- Leads a DC breaker's arc from the moving contact to the first splitter plate. It also carries the overload bimetal and joins it to the lower terminal.
- Datum: F forward of the rail, U up from its centre.
- The open contact's horn ends at F18.4 U13.1.
- The first plate's face is at F18.9, from U-10 to U6.2.
- A steel coil frame is welded on; its rear face is at F21, flat from U-10.9 to U5.4.
- The lower terminal strip, 8 mm wide, has its upper face at U-21.8, flat from F20.2 to F25.6.
- The bimetal, 5 mm wide, is fastened with its underside at U-20.8, F26.3 to F29.8.
- A calibration screw pushes up from below at F33.5, 3.5 mm to one side of this part's middle, with about 19 N, and has to tilt the bimetal.
- 10 A steady; the full fault current while the arc burns.
- 1,000,000 needed yearly.

The coil frame and the bimetal must be spot-welded to this part, which steel does easily and copper does not. I use DC01 strip, 1 x 8 mm, stamped, bent and copper-plated. Its 8 mm² carry 10 A over a very short way, and the fault current only while the arc burns.

The upper end leans back towards the contact's horn and comes within about 2 mm of it, so the arc jumps across early. The straight part then passes the first plate at 1.1 mm.

At the bottom the strip turns forward under the bimetal and runs on past the screw. This leg is made slightly low, and the screw springs it up, so it always presses on the screw and has no play. The bending stress where the terminal strip lets go is 19 x 7.9 / (8 x 1² / 6) = 113 MPa. But the terminal strip sits loosely in the case, so the coil frame holds against the screw, and the upright below the frame bears more: 19 x 13 / (8 x 1² / 6) = 185 MPa. Soft DC01 can yield from 140 MPa. Ordering it cold-rolled harder does not help, because the terminal strip is silver-brazed on beside the lower bend, and the heat softens the foot of the upright again. So DC01 must give way to the micro-alloyed steel HC260LA, which spot-welds as well and, already annealed, yields at 240 MPa or more.

The 10.4 mm of upright below the frame give 19 x 13² x 10.4 / (210,000 x 8 x 1³ / 12) = 0.24 mm at the screw. The program draws the leg sprung up, so the tool must bend it about 0.25 mm lower there.

CAD program (OpenSCAD, mm):

```openscad
// Arc runner. Its horn takes the arc from the moving contact and leads it to the first plate, past coil and bimetal.
// Its lower leg carries the bimetal. It is drawn sprung up to its place by the calibration screw; the free part is bent about 0.25 mm lower there.
// X is -F and Y is U, from the brief's datum; Z runs across the strip, from its middle.

$fn = 96;

STRIP_W = 8;
STEEL_R = 0.6;
RUNNER_PATH = [[-16.8, 11.2], [-20.5, 6.8], [-20.5, -21.3], [-35.3, -21.3]];
RUNNER_T = 1;

function heading(a, b) = atan2(b[1] - a[1], b[0] - a[0]);
function left(angle) = [-sin(angle), cos(angle)];

// The arc at corner b, on the line that runs d to the left of the centre line; r is the centre line's radius.
function bend(a, b, c, r, d) =
    let (
        start = heading(a, b),
        change = heading(b, c) - start,
        turn = change > 180 ? change - 360 : change < -180 ? change + 360 : change,
        side = sign(turn),
        centre = b + side * r / cos(turn / 2) * left(start + turn / 2),
        steps = ceil($fn * abs(turn) / 360)
    )
    [for (i = [0 : steps]) centre - (side * r - d) * left(start + turn * i / steps)];

// One edge of the strip, d to the left of its centre line.
function edge(path, r, d) =
    let (n = len(path))
    [
        path[0] + d * left(heading(path[0], path[1])),
        for (i = [1 : n - 2]) each bend(path[i - 1], path[i], path[i + 1], r, d),
        path[n - 1] + d * left(heading(path[n - 2], path[n - 1]))
    ];

// The section of a strip bent along a centre line, with that inside radius.
module band(path, thickness, radius) {
    r = radius + thickness / 2;
    one = edge(path, r, thickness / 2);
    other = edge(path, r, -thickness / 2);
    polygon(concat(one, [for (i = [len(other) - 1 : -1 : 0]) other[i]]));
}

linear_extrude(height = STRIP_W, center = true)
    band(RUNNER_PATH, RUNNER_T, STEEL_R);
```
